The gears of a prosthetic hand come as a cartridge that slides into a 21.04 mm frame bore, 16 mm long and chamfered by 0.3 mm at its mouth, until a shoulder meets the frame; an M2.5 screw then enters from the side, 3 mm past that face, and holds it against 1.27 N m. Counted from the same face, positive into the frame, the housing carries a floating ring 19.43 mm outside from −9.3 to −4.2, a lock coil that spreads and rubs in a 15 mm bore from −2.3 to 3.7, a 7 × 3 mm ball bearing from 4.3, and a ring gear and an end cap, both 19.32 mm and pressed in, from 7.7 to 11.5 and from 14.1 to 18.1 mm. Between floating ring and coil a 15.6 mm disc turns, from −4.1 to −2.4. The motor plate stands across the open end at −10.5, and its 19.76 mm pilot reaches into the housing as far as −9.5. The floating ring flexes and must stay free, and the yearly need is 1,200.

Everything here shares one axis, so the housing is a single turned sleeve, 28.6 mm long. The lock coil grips and slides on its bore all day, which calls for a hard surface. I take 16MnCr5, case-harden it, and grind the seats and the lock bore afterwards.

Outside it is 21 mm in the frame and 22.2 mm beyond the shoulder. The frame's face begins only at 21.64 mm, outside the chamfer. A 22 mm shoulder with its edge broken by 0.2 mm misses it: the flat ends at 21.6 mm and lands on the chamfer. So I take 22.2 mm and break that edge by only 0.1 mm; the flat then reaches 22 mm, and a ring 0.18 mm wide bears on the face. The press seats are 19.3 mm and leave a wall of 0.85 mm, thin for aluminium but sound in steel. The floating ring gets a 19.8 mm bore, so 0.37 mm stays free for its flexing. The bearing's seat is 6.995 mm.

The keeper screw takes 1.27 N m at a radius of 10.5 mm, or about 120 N. Its hole is 2.6 mm wide and only 1.7 mm deep, because it stands over the lock bore, where 1.3 mm of wall must remain.

CAD program (CadQuery, mm):

```python
"""Cartridge housing. Z runs into the frame, whose face is at z = -6 (POST_X)."""

import cadquery as cq


def steps(start, *stages):
    """The (diameter, z) corners of a stepped shaft or bore, from each stage's diameter and end."""
    starts = [start, *(end for _, end in stages)]
    return [(d, z) for (d, end), begin in zip(stages, starts) for z in (begin, end)]


BEARING_FIT = 0.005
EDGE = 0.2
POST_X = -6
KEEPER_X = -3
HOUSING_D, SEAT_D, TRACK_SEAT_D, LOCK_D = 21, 19.3, 19.8, 15
SHOULDER_D, SHOULDER_EDGE = 22.2, 0.1  # a small edge break, so that the flat reaches past the chamfer of the frame's bore
PLATE_X = (-19, -16.5)
DRIVER_X = (-10.1, -8.4)
LOCK_X = (-8.3, -2.3)
LOCK_BEARING_X = -1.7
ANNULUS_X = (1.7, 5.5)
CAP_X = (8.1, 12.1)
B683 = (3, 7, 3)
KEEPER_HOLE = (2.6, 1.7)

START = PLATE_X[1] + 0.05
BEARING_SEAT_D = B683[1] - BEARING_FIT
OUTSIDE = [
    *steps(START, (SHOULDER_D, POST_X - SHOULDER_EDGE)),
    (SHOULDER_D - 2 * SHOULDER_EDGE, POST_X),
    *steps(POST_X, (HOUSING_D, CAP_X[1])),
]
BORE = steps(
    START,
    (TRACK_SEAT_D, DRIVER_X[0]),
    (16.4, LOCK_X[0]),
    (LOCK_D, LOCK_X[1]),
    (13, LOCK_BEARING_X),
    (BEARING_SEAT_D, LOCK_BEARING_X + B683[2]),
    (6.2, ANNULUS_X[0]),
    (SEAT_D, CAP_X[1]),
)

# The square outer edges that are broken, as (diameter, z)
BROKEN = [
    (SHOULDER_D, START),
    (HOUSING_D, CAP_X[1]),
    (SEAT_D, CAP_X[1]),
    (BEARING_SEAT_D, LOCK_BEARING_X),
    (13, LOCK_X[1]),
    (LOCK_D, LOCK_X[0]),
    (16.4, DRIVER_X[0]),
    (TRACK_SEAT_D, START),
]


def is_broken(edge):
    return edge.geomType() == "CIRCLE" and any(
        abs(2 * edge.radius() - d) < 1e-3 and abs(edge.Center().z - z) < 1e-3
        for d, z in BROKEN
    )


housing = (
    cq.Workplane("XZ")
    .polyline([(d / 2, z) for d, z in [*OUTSIDE, *BORE[::-1]]])
    .close()
    .revolve(360, (0, 0), (0, 1))
    .edges()
    .filter(is_broken)
    .chamfer(EDGE)
)

keeper_hole = (
    cq.Workplane("YZ", origin=(HOUSING_D / 2, 0, KEEPER_X))
    .circle(KEEPER_HOLE[0] / 2)
    .extrude(-KEEPER_HOLE[1])
)

result = housing.cut(keeper_hole)
```
